- A lifting cart's deck has a roof plate, 760 mm wide and 9.5 mm thick, that juts 380 mm past its end over a control box. This part stiffens the roof from below, one near each side.
- Datum: the corner where the roof's underside meets the deck's end plate. The end plate is 159 mm deep and 9.5 mm thick.
- Load: a fitter stepping on the tip; take 1.5 kN on one part, 370 mm out.
- With the deck down, these parts sink beside the box. Its flange reaches 275 mm from the cart's middle and they stand at 344 mm. Conduits and their ferrules pass under them, 200 mm below the roof.
- Paint shop, people walking past the tip. Needed: 24 a year.

A flat gusset on edge does this with one cut part. It is laser-cut from 12.7 mm S235 and welded along the roof and down the end plate.

The depth at the root is 145 mm. That nearly fills the 159 mm end plate, yet leaves 55 mm over the conduits' ferrules when the deck is down. The fitter's 1.5 kN at 370 mm gives 0.56 kN m, about 12 MPa at the root, so stress does not set the thickness.

Toward the tip the moment fades, so the lower edge slopes up over the last 120 mm to a depth of 65 mm. This also takes away a low corner where people pass. The inner face clears the box's flange by 62 mm. Cut edges are broken by 0.4 mm, as hands will meet them.

The part in CadQuery (millimetres):

```python
"""Tongue cheek."""

import cadquery as cq

T13 = 12.7
EDGE_BREAK = 0.4  # on cut edges that a hand meets
TONGUE_L = 370
TONGUE_H = 145
TONGUE_TIP = 65
TONGUE_TAPER = 120

result = (
    cq.Workplane("XY")
    .polyline(
        [
            (0, 0),
            (-TONGUE_L, 0),
            (-TONGUE_L, -TONGUE_TIP),
            (TONGUE_TAPER - TONGUE_L, -TONGUE_H),
            (0, -TONGUE_H),
        ]
    )
    .close()
    .extrude(T13)
    .faces("<Z or >Z")
    .edges()
    .chamfer(EDGE_BREAK)
)
```
